- Links two drives in a robot's left arm: the one that turns the arm about its length, above, and the elbow's.
- Datum: the elbow axis (y) where it meets the arm's axis (z up); x points away from the body.
- Upper drive: 56 mm output face at z = 90.5, with 16 M3 threads on a 48 mm circle and a central lead of 4 mm. Its standing face is at z = 99.
- Elbow drive: 78 mm body, 80 mm at its front rim, from y = −52 to its mounting face at y = 40. Pilot 62 mm; eight M3 threads on a 71.5 mm circle.
- The forearm turns beyond y = 47. It folds 120 degrees towards −x, as a 60 mm tube that starts 43 mm from the axis.
- The lead must get out to the elbow drive.
- Buyers' covers hang on 3 mm pegs near the top.
- 70 N m peak from either drive; 100 a year.

Room shapes this piece more than strength. It is milled from a 7075 block as a hollow 68 mm neck on a rear web. The neck's inner side is cut away beyond x = −20, where the folded forearm comes up.

A 6 mm ring holds the elbow drive's face. Its screws are countersunk, because the forearm passes 1 mm away. An 80.6 mm sleeve, 18 mm long, stiffens that ring round the drive's body.

At the top, a 1.5 mm recess centres the bracket on the output. The roof is 16 mm thick, and the hollow below it gives access to eight of the sixteen threads. The lead comes through a 13 mm hole and leaves by a window in front. Twelve 3.4 mm holes round the neck take the cover pegs.

Above the sleeve the web is 46 × 24 mm, so 70 N m gives only 16 MPa.

The part in build123d (millimetres):

```python
"""Left elbow bracket."""

import math
from functools import cache
from types import SimpleNamespace as Sizes
from build123d import *

UPPER_ARM = 255
SLIP = 0.04  # a pilot is so much smaller than its bore
LEAD = 0.5  # lead-in chamfer
CLEAR = {2: 2.4, 2.5: 2.9, 3: 3.4, 4: 4.5, 5: 5.5, 6: 6.6, 8: 9}
SUNK = 2.24  # ISO 10642 head, in diameters
PLANES = {"x": Plane.YZ, "y": Plane.XZ, "z": Plane.XY}
AXES = {"x": Vector(1, 0, 0), "y": Vector(0, 1, 0), "z": Vector(0, 0, 1)}
CENTRE = [(0, 0)]


def point(axis, level, u, v):
    return Vector({"x": (level, u, v), "y": (u, level, v), "z": (u, v, level)}[axis])


def polar(r, angle, u=0, v=0):
    return u + r * math.cos(math.radians(angle)), v + r * math.sin(math.radians(angle))


def ring(pcd, count, start=0, u=0, v=0):
    return [polar(pcd / 2, start + 360 * k / count, u, v) for k in range(count)]


def both(value):
    return -value, value


def disc(d, u=0, v=0):
    return Face(Wire.make_circle(d / 2, Plane((u, v, 0))))


def outline(*corners):
    """A polygon; a third number rounds that corner."""
    if sum(a[0] * b[1] - a[1] * b[0] for a, b in zip(corners, corners[1:] + corners[:1])) < 0:
        corners = corners[::-1]
    spots, runs = [Vector(*c[:2]) for c in corners], []
    for k, (c, at) in enumerate(zip(corners, spots)):
        a, b = (spots[k - 1] - at).normalized(), (spots[(k + 1) % len(spots)] - at).normalized()
        r, half = c[2] if len(c) > 2 else 0, math.radians(a.get_angle(b)) / 2
        runs.append((at + a * (r / math.tan(half)), at + (a + b).normalized() * (r / math.sin(half) - r), at + b * (r / math.tan(half))) if r else (at,))
    edges = []
    for run, after in zip(runs, runs[1:] + runs[:1]):
        edges += [Edge.make_three_point_arc(*run)] if len(run) > 1 else []
        edges += [Edge.make_line(run[-1], after[0])] if (run[-1] - after[0]).length > 1e-6 else []
    return Face(Wire(edges))


def mirrored(*half):
    """The corners of an outline that is symmetric about u = 0."""
    return (*half, *[(-c[0], *c[1:]) for c in half[::-1] if c[0]])


def rect(u0, u1, v0, v1, r=0):
    return outline((u0, v0, r), (u1, v0, r), (u1, v1, r), (u0, v1, r))


def blend(r, first, *others):
    """Outlines joined into one, with a fillet in each inside corner."""
    face = first.fuse(*others).clean().faces()[0]
    inside = [v for v in face.vertices() if sum(face.is_inside(polar(0.2, 30 * k + 7, v.X, v.Y)) for k in range(12)) > 6]
    return face.fillet_2d(r, inside) if inside else face


def pad(axis, start, end, *sketches, mode=Mode.ADD):
    faces = [Pos(AXES[axis] * min(start, end)) * (PLANES[axis] * f) for s in sketches for f in s.faces()]
    extrude(faces, amount=abs(end - start), dir=AXES[axis], mode=mode)


def cut(axis, start, end, *sketches):
    pad(axis, start, end, *sketches, mode=Mode.SUBTRACT)


def holes(axis, start, end, d, spots=CENTRE, mouth=0):
    """Holes from start to end; mouth is the width of a 90 degree chamfer or countersink at the start."""
    way = AXES[axis] * math.copysign(1, end - start)
    tool = Solid.make_cylinder(d / 2, abs(end - start))
    if mouth:
        tool = tool.fuse(Solid.make_cone(d / 2 + mouth, d / 2, mouth))
    add([Plane(point(axis, start, *s), z_dir=way) * tool for s in spots], mode=Mode.SUBTRACT)


def sunk(axis, start, end, m, spots):
    holes(axis, start, end, CLEAR[m], spots, mouth=(SUNK * m + 0.1 - CLEAR[m]) / 2)


def peak_amps(s, gear_yield):
    return s.peak / s.ratio / gear_yield / (VOLTS / (s.motor.rpm * math.pi / 30))


VOLTS = 48
MICRO_FIT = Sizes(piece="Arm socket", w=12.7, l=9.9, h=7.4, pitch=3, hole=1)  # Micro-Fit 3.0, 2 x 3
SMALL_PIN = Sizes(piece="Small phase sleeve", d=2, sleeve=2.8, lug=4, inset=3.2)  # 25 A
ARM = Sizes(  # shoulder pitch and roll, arm yaw, elbow: a strain wave set 17 behind a crossed roller bearing
    name="Arm", od=78, m=3, pcd=71.5, pilot=62, rise=8.5, front=-4, back=-14, roller=(40, 65, 10), roller_g=150, hub_d=56, hub_pcd=48, bore=8.5,
    boss=-17.5, spline=-37.4, wall=-43.9, seat=-49.5, bays=-53.4, stack_top=-60.5, stack_end=-74.5, rear=-80, board_face=-82.5, end=-92, board_d=56, spigot=63, ratio=100,
    socket=MICRO_FIT, lanes=both(6.8), bus_lane=None, pin=SMALL_PIN,
    motor=Sizes(od=50, stack=14, ends=4, gap_d=35, bore=26, rim=1.6, slots=18, torque=0.42, rpm=3800, grams=(69, 43, 49)), rated=31, peak=70, speed=228)
ARM.ties, ARM.mounts = ring(ARM.pcd, 12, 15)[1::3], [b for k, b in enumerate(ring(ARM.pcd, 12, 15)) if k % 3 != 1]
ARM.outputs = ring(ARM.hub_pcd, 16, 11.25)
ARM.rear_ties, ARM.rear_mounts = ring(69.5, 4, 45), [polar(69.5 / 2, a) for a in (32, 90, 155, 205, 270, 328)]
ARM.dowel, ARM.dowels, ARM.amps = (4, 20), ring(69.5, 2, 67.5), peak_amps(ARM, 0.74)  # the dowels centre and clock the upper arm's drive
ARM_RING_D, ARM_RING, HUB_RECESS, ARM_LINK = 84, 6, 1.5, 8  # a bracket's ring on a drive's face, and a link on its hub
ROLL_Y = -40  # the shoulder roll drive's face; the elbow drive's lies as far behind
CABLE_HOLE = 13
SADDLE_UNDER = -64
SLEEVE_BORE = ARM.od + 2.6
ARM_YAW_FACE = SADDLE_UNDER + ARM.end
ELBOW_TOP = UPPER_ARM + ARM_YAW_FACE - ARM.rise + HUB_RECESS
ELBOW_NECK, ELBOW_WEB, ELBOW_ROOF, ELBOW_SCOOP = 68, 22, 16, 3
COLLAR_HOLES, COLLAR_DOWN, COLLAR_DEEP = range(15, 360, 30), 6, 5  # round the neck, for the covers' pegs
ELBOW_SCREWS = [at for at in ARM.outputs if abs(at[1]) < 15]


def hub_seat(axis, face, inward, spots, wall=ARM_LINK):
    """A link's recess, cable hole and screw holes for an arm drive's hub."""
    holes(axis, face, face + inward * HUB_RECESS, ARM.hub_d + SLIP, mouth=0.3)
    holes(axis, face, face + inward * wall, CABLE_HOLE)
    holes(axis, face, face + inward * wall, CLEAR[3], spots)


def ring_seat(face, inward):
    """A bracket's pilot bore and countersunk holes for an arm drive's face."""
    holes("y", face, face + inward * ARM_RING, ARM.pilot, mouth=LEAD)
    sunk("y", face + inward * ARM_RING, face, ARM.m, ARM.mounts)


def collar_holes():
    """Mouth, way, diameter and depth of each."""
    return [((*polar(ELBOW_NECK / 2, a), ELBOW_TOP - COLLAR_DOWN), (*polar(-1, a), 0), CLEAR[3], COLLAR_DEEP) for a in COLLAR_HOLES]


@cache
def make_left_elbow_bracket():
    """A hollow neck on the arm's hub, hollowed on the inner side for the forearm, with a sleeve round the elbow drive."""
    r, back, foot = ELBOW_NECK / 2, -ROLL_Y + ARM_RING, ARM_RING_D / 2 + 1
    with BuildPart() as bracket:
        pad("z", foot, ELBOW_TOP, disc(ELBOW_NECK))
        pad("y", ELBOW_WEB, back, blend(8, disc(ARM_RING_D), rect(-20, 26, 0, ELBOW_TOP - 30)))
        cut("y", -r, back, outline((-r - 10, ELBOW_TOP - 12), (-20, ELBOW_TOP - 22, 10.5), (-20, foot), (-r - 10, foot)))
        cut("z", foot, ELBOW_TOP - ELBOW_ROOF, outline(*mirrored((28, -28, 27), (28, ELBOW_WEB - 3, 12))))
        cut("y", -r, -20, rect(*both(9), foot - 10, ELBOW_TOP - 26, 8))  # the cable leaves here
        cut("y", -r, ELBOW_SCOOP - r, rect(*both(r), ELBOW_TOP - 23, ELBOW_TOP - 11))
        holes("y", ELBOW_WEB, -ROLL_Y, SLEEVE_BORE)
        ring_seat(-ROLL_Y, 1)
        hub_seat("z", ELBOW_TOP, -1, ELBOW_SCREWS, ELBOW_ROOF)
        add([Solid.make_cylinder(d / 2, depth, Plane(at, z_dir=way)) for at, way, d, depth in collar_holes()], mode=Mode.SUBTRACT)
    return bracket.part


result = make_left_elbow_bracket()
```
